Inside a field rover's closed body, one removable carrier must hold the power electronics, about 0.9 kg in all, on four rubber mounts with M4 threads at x ±90, y ±56 mm from its centre. It takes two motor drivers, 130 x 60 mm, at y ±85 (M4 at 116 x 46 mm), a contactor at x 97, y 88 (two M4, 36 mm apart in y), a converter at x 95, y 0 (two M4, 60 mm apart in y) and a circuit board at x -87, y 0 on four 4.2 mm press-in standoffs at 62 x 82 mm. It is lifted in between flanges 264 mm apart, and motor leads drop past its ends at y ±147.5; 50 are made a year.

The load is light and the mounts take the shocks, so a flat plate is stiff enough. I choose 2 mm 5052-H32 aluminium, which is light and spreads the drivers' heat. It is laser-cut and tumbled, and needs no coating inside the body.

At 250 mm wide it passes the flanges with 7 mm on each side. At 230 mm long it ends level with the outer faces of the drivers, so the motor leads hang down freely, 32 mm beyond its edge. The corners are rounded to 8 mm.

Drivers, contactor and converter are screwed on from below through 4.5 mm holes, and the board sits on its standoffs, so the tray is wired and tested on the bench and goes in as one. The board's four 4.2 mm holes are drilled, not cut by laser, because the standoffs need a true round hole to grip.

The model, in OpenSCAD:

```openscad
// Tray.

$fn = 96;

SHEET = 2;
STRAP_X = 90;
MOUNT_Y = 56;
TRAY_W = 250;
TRAY_L = 230;
TRAY_R = 8;
DRIVER_Y = 85;
DRIVER_HOLES = [116, 46];
CONTACTOR_AT = [97, 88];
CONTACTOR_HOLES = [0, 36];
CONVERTER_X = 95;
CONVERTER_HOLES = [0, 60];
BOARD_X = -87;
BOARD_HOLES = [82, 62];
CLEAR = 4.5;  // M4
STANDOFF_D = 4.2;
SIDES = [1, -1];

MOUNTS = [2 * STRAP_X, 2 * MOUNT_Y];
BOARD_POSTS = [BOARD_HOLES.y, BOARD_HOLES.x];

// Each unit's centre and hole pitch.
TRAY_UNITS = [
    [[0, -DRIVER_Y], DRIVER_HOLES],      // Motor driver
    [[0, DRIVER_Y], DRIVER_HOLES],       // Motor driver
    [CONTACTOR_AT, CONTACTOR_HOLES],     // Contactor
    [[CONVERTER_X, 0], CONVERTER_HOLES]  // Converter
];

// Two or four holes, pitch apart in x and y.
module holes(pitch, d, centre = [0, 0]) {
    for (i = SIDES, j = SIDES)
        translate([centre.x + i * pitch.x / 2, centre.y + j * pitch.y / 2])
            circle(d = d);
}

module rounded(width, height, radius) {
    offset(r = radius)
        square([width - 2 * radius, height - 2 * radius], center = true);
}

linear_extrude(height = SHEET)
    difference() {
        rounded(TRAY_W, TRAY_L, TRAY_R);
        holes(MOUNTS, CLEAR);
        for (unit = TRAY_UNITS)
            holes(unit[1], CLEAR, unit[0]);
        holes(BOARD_POSTS, STANDOFF_D, [BOARD_X, 0]);
    }
```
